This piece joins a prosthetic hand's forearm plate to its wrist pivots. Take their axis as datum, in mm.

The plate's seat above is R72.7 about a line 46.8 below the axis, and starts 31.6 behind it. Its M3 inserts are 15.4 behind (±10.5° round that line) and 26.4 behind (±15.5°). On each side a 5 mm sleeve with an 8 mm hexagon head, 1 thick, comes from inside, and a 10 mm shim bears on your outer face at 34.85 from the centre. The wearer's socket turns inside, 29 to each side and about 22 above the axis.

Bent back 20°, the hand brings up a flat on each side. It passes 3 below the axis, rises 10° forward, and pushes up with 370 N about 12 ahead. The hand leaves you a radius of 14.3 there, and its lugs turn outside your arms, from 35.5 off the centre outward. Gripping, the cords load each pivot with 73 N, rearward. Sweat and rain; 300 a year.

The arch must hold two pivots in line, clear a turning socket and stop the hand. Sintered PA12 gives the hoop, eyes and stops in one piece without a tool; the pivot holes are reamed in one jig.

Behind the lip the top is 2.7 mm thick. The arms run from 30.7 to 34.85 mm at the shims, which leaves 1.7 mm beside the socket. A hexagon pocket sinks each sleeve's head flush and keeps it from turning.

Each eye of R7.5 carries a horn of R14, 0.3 mm inside its room. About 3.1 × 4.15 mm of it meets the flat: 370 N gives 29 MPa. The horn runs into the eye on a radius of 7, because a sharp notch there would start a crack.

Behind the front lip the inner shoulders are filled to R25, to stiffen the corners between arms and screws. The lip's underside rises about 1.2 mm to its front edge, away from the socket. The screw heads are sunk.

The model, in FreeCAD:

```python
"""Arch. X points forward to the hand, Z up; the pivots' axis, the brief's datum, lies at x 3.38, z -0.91."""

from math import acos, asin, cos, degrees, radians, sin
import FreeCAD as App
import Part
from FreeCAD import Vector

WRIST_POSE, WRIST_X = 15, 3.5  # the pivots lie this far along the hand
WRIST_BACK = -35
FAR = 100  # length of a cut that goes right through
GAP = 0.3  # play of the sleeve's head in its pocket, across flats
SCREW_HEAD_D = 6.72
SCREW_HOLE_D = 3.4
COUNTERBORE_D = 7
SINK_OVER = 3  # a countersink runs out this far above its head, through curved walls
RIM_SLANT = 26
LUG_IN = 35.5
END_PLAY = 0.15
PIVOT_D = 5
SLEEVE_AF = 8
SLEEVE_HEAD = 1
SLEEVE_SEAT = 31.7
SLEEVE_TURN = RIM_SLANT - WRIST_POSE + 30  # a flat of its head passes the socket's rim
SHIM_T = 0.5
JOURNAL_FOOT = LUG_IN - END_PLAY
HORN_R = 14
HORN_BACK = 35
STOP_SLOPE = -10
STOP_DROP = 3
HORN_ROOT_R = 7
UNDER_Z, UNDER_R = 22.3, 70  # the arch's underside behind its lip: height of its crown, and radius
ARCH_T, ARCH_IN, ARCH_OUT, ARCH_REAR = 2.7, SLEEVE_SEAT - SLEEVE_HEAD, JOURNAL_FOOT - SHIM_T, -28
ARCH_INNER_R, ARCH_OUTER_R, ARCH_EYE_R, SPOT_FACE_R, SPOT_FACE_H = 19, 17, 7.5, 11, 0.4
HAUNCH_R = 25  # behind its lip the arch's shoulders are thicker, where the screws hold them
LIP_FROM, LIP_TO, LIP_LIFT = -7, 1, 1.3  # the lip flares away from the socket's tongue, which passes under it
ARCH_SCREW_AT = [(-12, 10.5), (-23, 15.5)]  # x, and angle round the arm: the front pair holds against the cords, the rear pair against the stop


def polar(radius, angle, about=(0, 0)):
    return about[0] + radius * cos(radians(angle)), about[1] + radius * sin(radians(angle))


def xz(point, y=0):
    return Vector(point[0], y, point[1])


def yz(point):
    return Vector(0, point[0], point[1])


def arc(radius, start, end, about, place=xz):
    return Part.Arc(*[place(polar(radius, angle, about)) for angle in (start, (start + end) / 2, end)])


def wire(curves):
    return Part.Wire([curve.toShape() for curve in curves])


def across(profile, start, end):
    """A side view's profile, extruded from one y to another."""
    return Part.Face(profile).translated(Vector(0, start, 0)).extrude(Vector(0, end - start, 0))


def cross_hole(point, diameter):
    return Part.makeCylinder(diameter / 2, FAR, xz(point, -FAR / 2), Vector(0, 1, 0))


def countersink():
    """Room for an ISO 10642 screw, whose head's face is at the origin."""
    head, hole = SCREW_HEAD_D / 2, SCREW_HOLE_D / 2
    points = [(0, SINK_OVER), (0, -4), (hole, -4), (hole, hole - head), (head + SINK_OVER, SINK_OVER), (0, SINK_OVER)]
    profile = Part.Face(Part.makePolygon([xz(point) for point in points]))
    return profile.revolve(Vector(0, 0, 0), Vector(0, 0, 1), 360)


def sunk_countersink():
    """The same at the bottom of a counterbore."""
    room = countersink().common(Part.makeCylinder(COUNTERBORE_D / 2, FAR, Vector(0, 0, -FAR / 2)))
    bore = Part.makeCylinder(COUNTERBORE_D / 2, 2 * SINK_OVER, Vector(0, 0, 1))
    return room.fuse(bore).removeSplitter()


def on_stop(radius, drop=STOP_DROP):
    """The angle about the wrist axis at which the stop's face crosses a radius."""
    return STOP_SLOPE - degrees(asin(drop / radius))


def hoop(half, lift, corner):
    """Front view of the arch's inside or outside: the plate's curve, round shoulders and straight arms."""
    radius, centre, foot = UNDER_R + lift, (0, UNDER_Z - UNDER_R), -2 * ARCH_EYE_R
    angle = degrees(acos((half - corner) / (radius - corner)))
    y, z = polar(radius - corner, angle, centre)  # centre of a shoulder
    return wire([
        Part.LineSegment(yz((half, foot)), yz((half, z))),
        arc(corner, 0, angle, (y, z), yz),
        arc(radius, angle, 180 - angle, centre, yz),
        arc(corner, 180 - angle, 180, (-y, z), yz),
        Part.LineSegment(yz((-half, z)), yz((-half, foot))),
        Part.LineSegment(yz((-half, foot)), yz((half, foot))),
    ])


def under(x, angle=0):
    """A place on the underside of arch or plate, with Z toward the arm."""
    axis = Vector(1, 0, 0)
    crown = App.Placement(Vector(x, 0, UNDER_Z - UNDER_R), App.Rotation(axis, angle))
    return crown * App.Placement(Vector(0, 0, UNDER_R + 0.1), App.Rotation(axis, 180))


ARCH_SCREWS = [under(x, side * angle) for x, angle in ARCH_SCREW_AT for side in (1, -1)]
stock = 0

pivot = polar(WRIST_X, -WRIST_POSE)
outside = Part.Face(hoop(ARCH_OUT + SPOT_FACE_H, ARCH_T, ARCH_OUTER_R))
outside = outside.translated(Vector(-FAR / 2, 0, 0)).extrude(Vector(FAR, 0, 0))
haunch, lip = hoop(ARCH_IN, 0, HAUNCH_R), hoop(ARCH_IN, 0, ARCH_INNER_R).translated(Vector(0, 0, LIP_LIFT))
sections = [(haunch, -FAR), (haunch, LIP_FROM), (lip, LIP_TO), (lip, FAR)]
inside = Part.makeLoft([section.translated(Vector(x, 0, 0)) for section, x in sections], True, True)

# side view: the arm, its eye, and the horn, whose underside is the stop
turn = -WRIST_BACK - WRIST_POSE
root = on_stop(ARCH_EYE_R + HORN_ROOT_R, STOP_DROP + HORN_ROOT_R) + turn
tip = on_stop(HORN_R) + turn
eye = arc(ARCH_EYE_R, 245, 360 + root, pivot)
horn_root = arc(HORN_ROOT_R, root + 180, STOP_SLOPE + turn + 90, polar(ARCH_EYE_R + HORN_ROOT_R, root, pivot))
horn = arc(HORN_R, tip, HORN_BACK, pivot)
front = Part.BSplineCurve()
front.interpolate(
    Points=[xz(point) for point in (polar(HORN_R, HORN_BACK, pivot), (5.5, 9.1), (0, 14.5), (-0.6, 19), (0.6, 26))],
    InitialTangent=xz((-5, 1)),
    FinalTangent=xz((0.2, 1)),
)
rear = Part.BSplineCurve()
rear.interpolate(
    Points=[xz(point) for point in ((ARCH_REAR, 14), (-21, 6), (-11.5, -1.5), polar(ARCH_EYE_R, 245, pivot))],
    InitialTangent=xz((1, -1.3)),
    FinalTangent=xz(polar(1, 245 + 90)),
)
side_view = wire([
    eye,
    horn_root,
    Part.LineSegment(xz(polar(HORN_ROOT_R, STOP_SLOPE + turn + 90, polar(ARCH_EYE_R + HORN_ROOT_R, root, pivot))), xz(polar(HORN_R, tip, pivot))),
    horn,
    front,
    Part.LineSegment(xz((0.6, 26)), xz((ARCH_REAR, 26))),
    Part.LineSegment(xz((ARCH_REAR, 26)), xz((ARCH_REAR, 14))),
    rear,
])
arch = outside.common(across(side_view, -FAR / 2, FAR / 2)).cut(inside).removeSplitter()

# spot faces for the shims, pockets for the sleeves' heads, and the holes
slot_end = polar(SPOT_FACE_R, 0, pivot)
slot = wire([
    arc(SPOT_FACE_R, 90, 270, pivot),
    Part.LineSegment(xz(polar(SPOT_FACE_R, 270, pivot)), xz(polar(SPOT_FACE_R, 270, slot_end))),
    arc(SPOT_FACE_R, -90, 90, slot_end),
    Part.LineSegment(xz(polar(SPOT_FACE_R, 90, slot_end)), xz(polar(SPOT_FACE_R, 90, pivot))),
])
for side in (1, -1):
    arch = arch.cut(across(slot, side * ARCH_OUT, side * (ARCH_OUT + 1)))
corner_r = (SLEEVE_AF + GAP) / 2 / cos(radians(30))
corners = [xz(polar(corner_r, SLEEVE_TURN + 60 * i, pivot)) for i in range(6)]
arch = arch.cut(across(Part.makePolygon(corners + corners[:1]), -SLEEVE_SEAT, SLEEVE_SEAT))
arch = arch.cut(cross_hole(pivot, PIVOT_D - stock))
for screw in ARCH_SCREWS:
    arch = arch.cut(sunk_countersink().transformed(screw.toMatrix()))

result = arch
Part.show(result)
```
